A robot's swing is limited by a steel block that slides in an open-topped channel of the cast base. This part closes the channel and keeps the block from rising when a turning lug strikes it sideways with about 108 kN. The channel is 380 mm long, 48 mm wide and 52 mm deep, with its middle 366 mm from the swing axis; the block is 51.7 mm high. The casting's top face is 408 mm wide, ends 410 mm from the axis, and has four M8 threads at ±180 mm, 320 and 400 mm from the axis. Within 270 mm of the axis the turning parts rise above this face, and 45 mm above it the column sweeps past. 400 a year.

The blow is sideways and goes into the channel, so the cover only has to hold the block down. A flat plate does that, laser-cut from 8 mm S235 and powder-coated. Nothing on it needs machining.

It measures 408 × 100 mm, flush with the casting's sides and outer edge, with 20 mm corners. Its inner edge lies 310 mm from the axis. That covers the whole channel, which begins at 342 mm, and stays 40 mm clear of the turning parts that rise above the face.

Lying directly on the casting, it leaves the block 0.3 mm of play in height. Four 9 mm holes take M8 screws beyond the channel's sides. With their 8 mm heads they stand 16 mm above the casting, well under the column.

CAD program (OpenSCAD, mm):

```openscad
// Stop cover. The origin is the middle of its underside, on the casting's top face and 360 mm from the swing axis; y points away from that axis.

$fn = 96;

eps = 0.01;

CLEAR_8 = 9;  // clearance hole for an M8 screw
TOWER_X = 204;
TOWER_HEAD_Y = 410;
STOP_COVER_Y = 360;

corner_r = 20;
t = 8;
screws = corners(180, 40);

function corners(x, y) = [[x, y], [-x, y], [-x, -y], [x, -y]];

module rounded_box(x, y, r) {
    offset(r) square([2 * (x - r), 2 * (y - r)], center = true);
}

// A flat piece cut from sheet, with its underside on z = 0.
difference() {
    linear_extrude(t) rounded_box(TOWER_X, TOWER_HEAD_Y - STOP_COVER_Y, corner_r);
    for (p = screws)
        translate([p[0], p[1], -eps]) cylinder(d = CLEAR_8, h = t + 2 * eps);
}
```
